The last gear of a walking toy drives its crankshaft through a slipping clutch, so that a held leg breaks nothing. Distances run from the clutch disc's toothed face towards the spring.

- Shaft: 4 mm, with one flat. The gear must turn freely on it.
- Driving pinion: 10 teeth, module 0.5, 20 degrees, profile shift +0.3, centre 13.75 mm away, reaching from −0.5 to 3.3 mm. The ratio is 4.5:1.
- Beyond the pinion, from 3.3 mm, its own larger wheel overlaps this gear.
- Clutch disc: 18 mm across, on the shaft, with 16 radial teeth of 30 degrees, 0.6 mm high and 2.8 mm wide at 7.4 mm radius. Its nose is 6.8 mm across and 3.9 mm long.
- Spring: 6.4 mm outside, 4.8 mm inside, ending at 5.9 mm. It pushes with 12 to 14.5 N.
- The clutch slips at 0.077 N m greased and 0.11 N m dry.
- 60,000 a year, running in grease.

To slip, this gear must slide back by the height of the clutch teeth while it turns. A key would drag under load, so the bore is plain and round, 4.15 mm, and only the face teeth carry torque.

It is moulded in acetal, which slides well on steel. The ratio asks for 45 teeth, with a shift of −0.3 to suit the pinion's. Dry slip puts 0.11/0.01125 = 9.8 N on a tooth. The negative shift and the backlash thin the tooth to 0.89 mm at its root, and the load acts 1.05 mm above it, so the form factor is only 0.25. Over a 3 mm face, that is 26 MPa, or 18 MPa when greased. Acetal yields at about 65 MPa, so the teeth hold.

The 16 clutch teeth stand on a 1.75 mm web, in a recess 18.6 mm across that takes the disc, which keeps the pair short. A well 7 mm across fits over the clutch's nose and holds the gear square, since the shaft itself guides it over only 1.5 mm.

The back hub, 10 mm across, seats the spring. Behind the gear 0.9 mm is free before the next wheel, enough for the 0.6 mm that it slides.

The model, in build123d:

```python
"""Output gear, about its axis z. z = 0 is the wheel's back face, 2.4 mm from the clutch disc's toothed face, and z runs towards the disc."""

import math
from functools import cache
from build123d import *

DRAFT = 1.5
FINE = 0.6  # draft of ribs, posts and bores
PLAY = 0.2  # between moulded faces that run on each other
TOP = Plane.XY


def polar(r, degrees, about=(0, 0)):
    return about[0] + r * math.cos(math.radians(degrees)), about[1] + r * math.sin(math.radians(degrees))


def flipped(outline):
    return [(-u, *rest) for u, *rest in reversed(outline)]


def both(half):
    """A symmetric outline from its right half."""
    return half + flipped([corner for corner in half if corner[0]])


def turns(outline):
    """Each corner with its radius, the directions into and out of it, and the angle between them."""
    points = [Vector(*corner[:2]) for corner in outline]
    for k, (p, corner) in enumerate(zip(points, outline)):
        a, b = (p - points[k - 1]).normalized(), (points[(k + 1) % len(points)] - p).normalized()
        yield p, corner[2] if len(corner) > 2 else 0, a, b, math.atan2(a.cross(b).Z, a.dot(b))


def bends(outline):
    """Each corner as the start, middle, end and centre of its arc, and the arc's angle."""
    for p, r, a, b, angle in turns(outline):
        start, end = p - a * (r * math.tan(abs(angle) / 2)), p + b * (r * math.tan(abs(angle) / 2))
        centre = start + Vector(-a.Y, a.X) * math.copysign(r, angle)
        yield start, centre + (p - centre).normalized() * r if r else p, end, centre, math.degrees(angle) if r else 0


def sketch(view, outline, height=0):
    """The outline as a face."""
    arcs, edges = list(bends(outline)), []
    for (start, middle, end, _, angle), following in zip(arcs, arcs[1:] + arcs[:1]):
        if angle:
            edges.append(Edge.make_three_point_arc(start, middle, end))
        if (following[0] - end).length > 1e-6:
            edges.append(Edge.make_line(end, following[0]))
    return view.offset(height) * Face(Wire(edges))


def spot(view, at, height):
    return view.from_local_coords((*at[:2], height))


def turned(profile, origin, way, seam=None):
    """A profile of (radius, height) revolved about the line from origin along way."""
    radial = Vector(seam) if seam else Plane(origin, z_dir=way).x_dir
    view = Plane(origin, radial, radial.cross(Vector(way)))
    return Solid.revolve(sketch(view, profile), 360, Axis(origin, way))


def peg(view, at, d, a, b, draft=DRAFT, lead=0):
    """A round pad from height a to height b; lead chamfers its far end."""
    length, tip = abs(b - a), d / 2 - abs(b - a) * math.tan(math.radians(draft))
    end = [(tip, length - lead), (tip - lead, length)] if lead else [(tip, length)]
    return turned([(0, 0), (d / 2, 0), *end, (0, length)], spot(view, at, a), view.z_dir * (b - a) / length)


def bore(view, at, d, a, b, lead=0.3, draft=0):
    """A hole from its mouth at height a to height b, with a lead-in."""
    length, r = abs(b - a), d / 2
    profile = [(0, -0.2), (r + lead + 0.2, -0.2), (r, lead), (r - length * math.tan(math.radians(draft)), length), (0, length)]
    return turned(profile, spot(view, at, a), view.z_dir * (b - a) / length)


def tapered(view, at, d, a, b, lead=0.3):
    """A cored hole that has its size at height b, and opens with the draft toward its mouth at height a."""
    return bore(view, at, d + 2 * abs(b - a) * math.tan(math.radians(FINE)), a, b, lead, FINE)


def cut(*tools):
    add(list(tools), mode=Mode.SUBTRACT)


MODULE = 0.5
OUTPUT_TEETH = 45
SHIFT = 0.3
BACKLASH = 0.12
FACE = 3
OUTPUT_X = 6.1
CRANKSHAFT_D = 4
CLUTCH_R = 7.4
CLUTCH_FACE = 2.8
CLUTCH_TEETH = 16
CLUTCH_H = 0.6
CLUTCH_RAMP = 30
CLUTCH_D, CLUTCH_HUB, CLUTCH_NOSE = 18, 6.8, 3.9
OUTPUT_WEB, OUTPUT_HUB = 1.75, 3.5
CLUTCH_X = OUTPUT_X + OUTPUT_WEB + CLUTCH_H + 0.05


def gear_teeth(count, shift, a, b):
    """A spur gear from z = a to b, with 20 degree involute flanks and a tooth on +x."""
    pitch, pressure = MODULE * count / 2, math.radians(20)
    base, tip, root = pitch * math.cos(pressure), pitch + MODULE * (1 + shift), pitch - MODULE * (1.25 - shift)
    tip -= 0.05 * (shift > 0)
    involute = lambda r: math.tan(t := math.acos(min(base / r, 1))) - t
    thickness = MODULE * (math.pi / 2 + 2 * shift * math.tan(pressure)) - BACKLASH / 2
    half = lambda r: math.degrees(thickness / (2 * pitch) + involute(pitch) - involute(r))
    start, edges = max(base, root), []
    flank = [start, (start + tip) / 2 - 0.05, tip]
    for k in range(count):
        mid = 360 * k / count
        rising, falling = [[polar(r, mid + s * half(r)) for r in flank] for s in (-1, 1)]
        edges += [Edge.make_three_point_arc(*rising), Edge.make_line(rising[-1], falling[-1]), Edge.make_three_point_arc(*falling[::-1])]
        feet = [polar(root, mid + half(start)), polar(root, mid + 360 / count - half(start))]
        edges.append(Edge.make_line(*feet))
        if root < base:
            edges += [Edge.make_line(falling[0], feet[0]), Edge.make_line(feet[1], polar(start, mid + 360 / count - half(start)))]
    return Solid.extrude(Face(Wire(edges)).moved(Location((0, 0, a))), (0, 0, b - a))


def clutch_teeth(z, way, start):
    """Face teeth whose flanks run out along radii, so that they bear over their whole width."""
    crest, run = 1.25, math.degrees(1 / math.tan(math.radians(CLUTCH_RAMP)) / CLUTCH_R)
    section = lambda x: Wire.make_polygon([(x, x * math.tan(math.radians(a)), z + way * h) for a, h in both([(crest + (CLUTCH_H + 0.05) * run, -0.05), (crest, CLUTCH_H)])])
    tooth = Solid.make_loft([section(CLUTCH_R + s * CLUTCH_FACE / 2) for s in (-1, 1)], ruled=True)
    return [tooth.rotate(Axis.Z, start + 360 * k / CLUTCH_TEETH) for k in range(CLUTCH_TEETH)]


@cache
def make_output_gear():
    """Loose on the crankshaft. The spring presses it onto the clutch, and it slides back when a leg is held, with no key to drag on."""
    floor = CLUTCH_X - CLUTCH_NOSE - 0.2 - OUTPUT_X
    with BuildPart() as part:
        add([gear_teeth(OUTPUT_TEETH, -SHIFT, 0, FACE), peg(TOP, (0, 0), CLUTCH_HUB + 3.2, 0, -OUTPUT_HUB)])
        cut(peg(TOP, (0, 0), CLUTCH_D + 0.6, OUTPUT_WEB, FACE + 1, -DRAFT), tapered(TOP, (0, 0), CLUTCH_HUB + PLAY, OUTPUT_WEB, floor))
        add(clutch_teeth(OUTPUT_WEB, 1, 0))
        cut(bore(TOP, (0, 0), CRANKSHAFT_D + 0.15, -OUTPUT_HUB, 0))
    return part.part


result = make_output_gear()
```
